The shell is the turning outside of a conveyor's drum motor. The belt runs directly on it, and the motor and gears stand still inside. Positions are from its front end.

- Pulley diameter 81 mm; belts up to 350 mm wide.
- An end housing closes each end. Its spigot is 77.67 mm across and 10 mm long, and its 81 mm flange rests on the shell's end. The two flanges are 393 mm apart.
- The housings run on bearings centred at 18 and 374 mm.
- The fixed core inside is up to 75 mm across and must not be touched.
- Belt tension up to 2,000 N, centred. The front housing drives the shell with 8.4 Nm, and up to 21 Nm at a cold start.
- Outside: daily jets and cleaning foam, no rust, no crevices. Inside: 0.25 l of oil, which must not leak.
- Its mass is dead load on weighing conveyors.
- 4,000 a year.

The belt needs a plain, washable cylinder, so I start from 304 stainless tube, turn the outside to 81 mm, brush it and passivate it. No screw or hole breaks the surface.

The wall is 2 mm. With the whole belt tension at mid-length, the stress is 2,000 N × 356 mm / 4 / 9,570 mm³ = 19 N/mm². More wall would mainly add mass, and the shell already weighs about 1.5 kg. The 77 mm bore passes the fixed core with 1 mm all round.

Only the ends are bored, to 77.6 mm, which makes the spigots a 0.07 mm press fit. Retaining adhesive in the joint seals in the oil and helps to carry the torque. At 21 Nm the roughly 2,000 mm² of joint sees 0.27 N/mm². Each seat runs straight to 11 mm, so a 10 mm spigot cannot meet the taper behind it before the flange seats. A 0.8 mm long lead-in starts the spigot square.

The model, in CadQuery:

```python
"""Shell."""

import cadquery as cq

SHELL_D, SHELL_L = 81, 393
SHELL_BORE, SEAT_D, SEAT_L = 77, 77.6, 10

SHELL_SEAT = [(SEAT_D + 0.8, 0), (SEAT_D, 0.8), (SEAT_D, SEAT_L + 1), (SHELL_BORE, SEAT_L + 2)]

points = [*SHELL_SEAT, *[(d, SHELL_L - z) for d, z in SHELL_SEAT[::-1]], (SHELL_D, SHELL_L), (SHELL_D, 0)]

shell = (
    cq.Workplane("XZ")
    .polyline([(d / 2, z) for d, z in points])
    .close()
    .revolve(360, (0, 0, 0), (0, 1, 0))
    .edges(cq.selectors.RadiusNthSelector(-1))
    .chamfer(0.2)
)

result = shell
```
